The shroud round a hot barrel needs a front wall, which also carries a tube that covers the barrel's nose.

Datum: the barrel's axis and the shroud's front edge.
- Tube: stainless, 219 mm outside, 2 mm wall, 650 mm long, 7 kg; it hangs on the wall and sticks out forwards.
- Through it: heater bands of 186 mm diameter and a duct, 24 mm wide, down to 104 mm below the axis. The wall is slid on over them from the front.
- Base plate 195 mm below the axis, with M6 threads 30 and 65 mm behind the front edge, at ±150 mm.
- The shroud's side sheets have inner faces at ±198 mm; its roof lies 158 mm above the axis inside, with 75 mm bevels at the corners.

Hot, with splashes of plastic. Sixty needed yearly.

The tube is stainless and the place hot, so the wall is 304 too: it welds to the tube and needs no paint. It is laser-cut from 5 mm sheet and folded once, into an upright face and an 80 mm foot.

The face is 394 mm wide and ends 157 mm above the axis, with bevelled corners. That leaves 1 mm to the side sheets and the roof. The 215 mm hole equals the tube's bore, so nothing catches as the part slides over the barrel; the duct's corners pass with just under 3 mm to spare.

Four 6.6 mm holes in the foot match the base plate. The tube's weight acts 325 mm ahead: 69 N x 0.325 m = 22 N·m, or 14 MPa across the fold.

CAD program (FreeCAD, mm):

```python
"""Shroud front. The barrel's axis lies at y = 0, z = 1745, and the shroud's front edge at x = 980; x runs backwards, z up."""

import math
import FreeCAD as App
import Part
from FreeCAD import Vector

CLEARANCE = {6: 6.6}
THIN = 2  # folded steel; the inside bend radius is one thickness
AXIS_Z = 1745
BEARER_Y = 150
SHROUD_X = (980, 2700)
SHROUD_HALF = 200
SHROUD_Z = (1550, 1905)
SHROUD_BEVEL = 75
NOSE_SHROUD_D = 219
SHROUD_FRONT_T = 5
SHROUD_FOOT = 80
X, Y, Z = Vector(1, 0, 0), Vector(0, 1, 0), Vector(0, 0, 1)


def folded(x, low, top, foot, thickness, half):
    """Sheet that runs down from the top and bends backwards into a foot."""
    inner, outer = thickness, 2 * thickness
    centre = Vector(x + outer, -half, low + outer)
    diagonal = Vector(-math.sqrt(0.5), 0, -math.sqrt(0.5))
    a = Vector(x, -half, top)
    b = centre - X * outer
    c = centre - Z * outer
    d = Vector(x + foot, -half, low)
    e = Vector(x + foot, -half, low + thickness)
    f = centre - Z * inner
    g = centre - X * inner
    h = Vector(x + thickness, -half, top)
    wire = Part.Wire([
        Part.LineSegment(a, b).toShape(),
        Part.Arc(b, centre + diagonal * outer, c).toShape(),
        Part.LineSegment(c, d).toShape(),
        Part.LineSegment(d, e).toShape(),
        Part.LineSegment(e, f).toShape(),
        Part.Arc(f, centre + diagonal * inner, g).toShape(),
        Part.LineSegment(g, h).toShape(),
        Part.LineSegment(h, a).toShape(),
    ])
    return Part.Face(wire).extrude(Y * (2 * half))


def shroud_arch(half, low, top):
    right = [(half, low), (half, top - SHROUD_BEVEL), (half - SHROUD_BEVEL, top)]
    return right + [(-y, z) for y, z in right[::-1]]


x, (low, top) = SHROUD_X[0], SHROUD_Z
front = folded(x, low, top, SHROUD_FOOT, SHROUD_FRONT_T, SHROUD_HALF)

# The arch reaches past the sheet in front, behind and below, so it trims only the sides and the top
points = [Vector(x - 10, y, z) for y, z in shroud_arch(SHROUD_HALF - THIN - 1, low - 10, top - THIN - 1)]
arch = Part.Face(Part.makePolygon(points + points[:1])).extrude(X * (SHROUD_FOOT + 20))
front = front.common(arch)

holes = [Part.makeCylinder(NOSE_SHROUD_D / 2 - THIN, SHROUD_FRONT_T, Vector(x, 0, AXIS_Z), X)]
for dx in (30, SHROUD_FOOT - 15):
    for y in (-BEARER_Y, BEARER_Y):
        holes.append(Part.makeCylinder(CLEARANCE[6] / 2, SHROUD_FRONT_T, Vector(x + dx, y, low), Z))
front = front.cut(holes)

result = front.removeSplitter()
Part.show(result)
```
